The barrel is the metal nose of a cable connector. It centres in a male shell's 15.9 mm bore, must touch that bore to carry the screen, and takes the lock's 50 N pull. x runs back from the mating face, z up.

Inside is a plastic insert, Ø14.7. Its Ø12.8 face, flat at z = 4.6, shows in front; its flange starts at x = 32.1. It has a side rib 1.7 wide at z = -2, toward -y, from x = 4.7. Notches on three diagonals, front faces at x = 30.6, let you hold it.

The latch, 3.6 wide, pulls forward on you at x = 1, z = 5.6. A spring lifts it and you stop it. Its tooth spans x = 6.3 to 10.7, its button starts at 13.2.

From x = 13.8 you lie on shell lands 15.76 across. Their notch takes a polarising rib, radius 0.9, centred 7.5 off-axis on the fourth diagonal (+y, up). An M2 screw crosses at x = 29.1. We need 500,000 a year.

Space inside is short and one area must act as a spring, so the barrel is a thin drawn cup: stainless 304, 0.4 mm thick and 15.7 mm across. It is twice as long as it is wide and takes four draws. The only anneal follows the second, so the finished wall is hard.

A strip between the side slot and a second slit is bowed out by 0.3 mm. That makes 16.0 mm across, so it presses on the 15.9 mm bore.

The end wall keeps its upper part, on which the latch pulls, and has a D-shaped opening for the insert's face. Two windows, 4.1 mm wide, pass tooth and button. The 1.4 mm bridge between them is the latch's upper stop.

The button's window and the side slot run out at the rear, so the barrel slides on past the button and the insert's rib. Three tabs, 2.2 mm wide, are slit free in the press and bent into the notches at assembly.

The model, in FreeCAD:

```python
"""Barrel."""

import FreeCAD as App
import Part
from FreeCAD import Vector
from math import degrees, hypot, pi, sqrt

PLAY = 0.1
BARREL_R = 7.85
KEY_ANGLE, KEY_R, KEY_AXIS, KEY_X, KEY_NOSE, KEY_ROOT = -45, 0.9, 7.5, 4.6, 5, 0.3
BARREL_T, BARREL_X, BARREL_EDGE = 0.4, 0.5, 1.4
BARREL_END = 32
WINDOWS, WINDOW_W, WINDOW_R = [(6.3, 11.5), (12.9, BARREL_END + 1)], 4.1, 0.2  # for tooth and button; the button's runs out at the rear
SLOT_X, SLOT_Z, SLOT_W = 4.6, -2, 1.9
SLIT_Y, SLIT_W = -4.3, 0.8
SLIT_END = 25
BOW_X, BOW_L, BOW_H, BOW_R = 9.7, 4.6, 0.3, 5  # the strip's bow presses on the bore of the male shell
BOW_ANGLE, BOW_ARC = 116, (-16, 45)  # its crest, from the top, and its run to either side
TAB_ANGLES, TAB_W, TAB_L, TAB_R = (45, 135, 225), 2.2, 1.7, 0.4  # three tabs are bent into the insert's notches
TAB_X = BARREL_END - TAB_L
TAB_CUT, TAB_CUT_W = 4.15, 1.1  # a slit either side frees each tab: how far off the axis, and how wide
PIVOT_R = 0.95
PIVOT_X = BARREL_X + BARREL_T + PLAY + PIVOT_R  # the pivot is shut in between the barrel's end wall and a step of the insert
FACE_R = 6.4
FACE_FLAT = 4.6
INSERT_END = 33
SHELL_R = 9.3

ORIGIN, AXIS = Vector(0, 0, 0), Vector(1, 0, 0)


def turn(body, angle):
    """The body turned about the barrel's axis."""
    return body.rotated(ORIGIN, AXIS, angle)


def line(start, end):
    """A straight edge."""
    return Part.LineSegment(start, end).toShape()


def arc(start, middle, end):
    """A round edge through three points."""
    return Part.Arc(start, middle, end).toShape()


def rounded_box(length, width, height, radius):
    """A box along x, centred on y, with its upright edges rounded."""
    box = Part.makeBox(length, width, height, Vector(0, -width / 2, 0))
    upright = [e for e in box.Edges if abs(e.tangentAt(e.FirstParameter).z) > 0.99]
    return box.makeFillet(radius, upright)


def open_slot(start, width, height):
    """A slot along x, round at its start and running out at the rear."""
    r = width / 2
    side = Part.makePolygon([
        Vector(start + r, -r, 0),
        Vector(INSERT_END + 1, -r, 0),
        Vector(INSERT_END + 1, r, 0),
        Vector(start + r, r, 0),
    ])
    nose = arc(Vector(start + r, r, 0), Vector(start, 0, 0), Vector(start + r, -r, 0))
    return Part.Face(Part.Wire([nose] + side.Edges)).extrude(Vector(0, 0, height))


def barrel_form(inset, end):
    """The drawn cup with its polarising key: the outside, or for an inset of one wall the inside."""
    radius = BARREL_R - inset
    front = BARREL_X + inset
    edge_r = BARREL_EDGE - inset
    diagonal = sqrt(0.5)
    a, b, c = Vector(front, 0, 0), Vector(end, 0, 0), Vector(end, radius, 0)
    d, e = Vector(front + edge_r, radius, 0), Vector(front, radius - edge_r, 0)
    middle = Vector(front + edge_r * (1 - diagonal), radius - edge_r * (1 - diagonal), 0)
    cup = Part.Face(Part.Wire([line(a, b), line(b, c), line(c, d), arc(d, middle, e), line(e, a)]))
    cup = cup.revolve(ORIGIN, AXIS, 360)

    nose_r = KEY_NOSE - inset
    tip = KEY_X - sqrt(nose_r**2 - (KEY_NOSE - KEY_R) ** 2)
    a, b = Vector(tip, 0, 0), Vector(end, 0, 0)
    c, d = Vector(end, KEY_R - inset, 0), Vector(KEY_X, KEY_R - inset, 0)
    centre = Vector(KEY_X, KEY_R - KEY_NOSE, 0)
    to_middle = (a + d) * 0.5 - centre
    middle = centre + to_middle * (nose_r / to_middle.Length)
    key = Part.Face(Part.Wire([line(a, b), line(b, c), line(c, d), arc(d, middle, a)]))
    key = key.revolve(ORIGIN, AXIS, 360).translated(Vector(0, 0, KEY_AXIS))

    def at_root(edge):
        """Whether the edge is one where the key rises from the round wall."""
        p = edge.valueAt((edge.FirstParameter + edge.LastParameter) / 2)
        return p.x < end - 1 and p.z > 1 and abs(hypot(p.y, p.z) - radius) < 1e-3

    form = cup.fuse(turn(key, KEY_ANGLE)).removeSplitter()
    return form.makeFillet(KEY_ROOT + inset, [edge for edge in form.Edges if at_root(edge)])


def bow(inset):
    """The spring strip's bow, highest beside the slot: the outside, or for an inset of one wall the inside."""
    crest = BOW_R + BOW_H - inset
    foot = Vector(BOW_X - BOW_L, 0, crest - 2 * BOW_H)
    profile = Part.makePolygon([
        foot,
        Vector(BOW_X + BOW_L, 0, crest - 2 * BOW_H),
        Vector(BOW_X, 0, crest),
        foot,
    ])
    ridge = Part.Face(profile).revolve(ORIGIN, AXIS, BOW_ARC[1] - BOW_ARC[0])
    return turn(turn(ridge, BOW_ARC[0]).translated(Vector(0, 0, BARREL_R - BOW_R)), BOW_ANGLE)


barrel = (
    barrel_form(0, BARREL_END)
    .fuse(bow(0))
    .cut(barrel_form(BARREL_T, INSERT_END))
    .cut(bow(BARREL_T))
)

# D-shaped opening for the insert's face
face_r, face_flat = FACE_R + PLAY, FACE_FLAT + PLAY
half_flat = sqrt(face_r**2 - face_flat**2)
left, right = Vector(0, -half_flat, face_flat), Vector(0, half_flat, face_flat)
opening = Part.Face(Part.Wire([arc(left, Vector(0, 0, -face_r), right), line(right, left)]))
barrel = barrel.cut(opening.extrude(Vector(PIVOT_X, 0, 0)))

# windows for tooth and button
for start, end in WINDOWS:
    window = rounded_box(end - start, WINDOW_W, SHELL_R, WINDOW_R)
    barrel = barrel.cut(window.translated(Vector(start, 0, 0)))

# the barrel's slot
slot = turn(open_slot(SLOT_X, SLOT_W, 2), 90)
barrel = barrel.cut(slot.translated(Vector(0, -FACE_R, SLOT_Z)))

# slit
slit = rounded_box(SLIT_END - SLOT_X, SLIT_W, SHELL_R, SLIT_W / 2 - PLAY)
barrel = barrel.cut(slit.translated(Vector(SLOT_X, SLIT_Y, -SHELL_R)))

for angle in TAB_ANGLES:
    for way in (1, -1):  # slits beside the tab, punched along y and z
        slit = open_slot(TAB_X - TAB_CUT_W / 2, TAB_CUT_W, SHELL_R)
        slit = slit.translated(Vector(0, way * TAB_CUT, 0))
        barrel = barrel.cut(turn(slit, angle + way * 45))

tab_arc = degrees(TAB_W / BARREL_R)
bend_z = BARREL_R - BARREL_T - TAB_R
bend_length = pi / 2 * (TAB_R + BARREL_T / 2)
tab_end = bend_z - (TAB_L - bend_length)
outer_r = TAB_R + BARREL_T
diagonal = sqrt(0.5)
outer_top = Vector(TAB_X, 0, BARREL_R)
outer_middle = Vector(TAB_X + outer_r * diagonal, 0, bend_z + outer_r * diagonal)
outer_bend = Vector(TAB_X + outer_r, 0, bend_z)
outer_end = Vector(TAB_X + outer_r, 0, tab_end)
inner_end = Vector(TAB_X + TAB_R, 0, tab_end)
inner_bend = Vector(TAB_X + TAB_R, 0, bend_z)
inner_middle = Vector(TAB_X + TAB_R * diagonal, 0, bend_z + TAB_R * diagonal)
inner_top = Vector(TAB_X, 0, BARREL_R - BARREL_T)
tab = Part.Face(Part.Wire([
    arc(outer_top, outer_middle, outer_bend),
    line(outer_bend, outer_end),
    line(outer_end, inner_end),
    line(inner_end, inner_bend),
    arc(inner_bend, inner_middle, inner_top),
    line(inner_top, outer_top),
])).revolve(ORIGIN, AXIS, tab_arc)
# the gap that the tab leaves in the rim
gap_w = TAB_W + TAB_CUT_W
gap = Part.makeBox(TAB_L, gap_w, SHELL_R, Vector(TAB_X, -gap_w / 2, 0))
for angle in TAB_ANGLES:
    barrel = barrel.cut(turn(gap, angle)).fuse(turn(tab, angle - tab_arc / 2))

result = barrel.removeSplitter()
Part.show(result)
```
